At each end of a robot's rail, an inductive limit switch on the carriage has to notice that the carriage has run too far. This part is what it notices. 80 are needed a year, two for each rail.

- It goes on the side of an aluminium beam, on two M5 threads 120 mm apart along the rail, in a 6 mm wall. Datum: midway between them.
- The switch's face is 40 x 40 mm, centred on the line of the threads, and passes 10 mm from the beam. It detects steel up to 15 mm away.
- The face's leading edge must meet the part 80 mm ahead of the datum. The carriage may then run on for 115 mm, and the switch must stay tripped.
- At one end, a homing sensor of the same size finds the same edge.
- Passing speed is up to 2 m/s, in oil mist. No contact, no load.

An inductive switch sees aluminium at under half its range for steel, so it ignores the beam at 10 mm. A strip of mild steel stands out clearly. It is laser cut, and zinc plated against the oily damp.

At 5 mm thick it leaves a 5 mm gap, a third of the switch's range. Button heads 2.75 mm high still pass under the switch with 2.25 mm to spare.

The length is 160 mm, 80 each way from the datum. When the carriage has run its full 115 mm, the face's leading edge is still 45 mm short of the strip's far end, so the switch can't drop out. Being symmetrical, one piece serves both ends of the rail. The strip is 25 mm high, with two 5.5 mm holes on its centre line.

The part in OpenSCAD (millimetres):

```openscad
// Switch cam.

$fn = 96;

CLEAR_5 = 5.5;
CAM_L = 160;
CAM_H = 25;
CAM_T = 5;
CAM_SCREWS = [-60, 60];
CORNER_R = 2;
eps = 0.01;

// A rectangle with round corners.
module oblong(size, r) {
    offset(r)
        square([size[0] - 2 * r, size[1] - 2 * r], center = true);
}

difference() {
    linear_extrude(CAM_T)
        oblong([CAM_H, CAM_L], CORNER_R);

    for (y = CAM_SCREWS)
        translate([0, y, -eps])
            cylinder(d = CLEAR_5, h = CAM_T + 2 * eps);
}
```
